- Job: give hold to the four M12 screws by which a work table hangs on the outside of a 5 mm steel cabinet wall.
- Screw pattern, from its centre: ±55 mm sideways, ±47 mm up and down. The screws come through a 12 mm outer plate, 150 x 130 mm, and the wall, and reach 13 mm past the wall's inner face.
- The table brings a moment of 240 N m and 500 N downward at the wall.
- Nobody can hold a nut inside once the cabinet is wired.
- Room inside: the cabinet's top plate is 66 mm above the pattern's centre, and a motor stands 39 mm behind the wall.
- Painted steel cabinet, indoors, with some oil mist.
- 150 a year.

The 5 mm wall would give an M12 screw fewer than three threads. A tapped plate welded behind it solves that and needs no nut.

It is S235, 12 mm thick, so each screw has a full diameter of thread. If the outer plate tips about its lower edge, the upper pair pulls with 240 / 0.112 = 2.1 kN, or about 1.1 kN a screw, which is little for M12.

The plate is 150 mm wide like the outer one, so the wall is gripped between two stiff faces. Its height is 120 mm. At 130 mm it would end 1 mm below the cabinet's top; now there are 6 mm for the weld. Laser cutting gives the outline, and a jig places the threads.

The part in FreeCAD (millimetres):

```python
"""Pad backing."""

import FreeCAD as App
import Part
from FreeCAD import Vector


def four(x, y, about=(0, 0)):
    return [(about[0] + i * x, about[1] + j * y) for i in (-1, 1) for j in (-1, 1)]


PAD = (150, 130, 12)
PAD_SCREWS = four(55, 47)


def holes(spots, across, deep):
    return [Part.makeCylinder(across / 2, deep, Vector(x, y, 0)) for x, y in spots]


def make_pad_backing():
    length, width, thick = PAD[0], PAD[1] - 10, PAD[2]
    backing = Part.makeBox(length, width, thick, Vector(-length / 2, -width / 2, 0))
    return backing.cut(holes(PAD_SCREWS, 12, thick))


result = make_pad_backing()
Part.show(result)
```
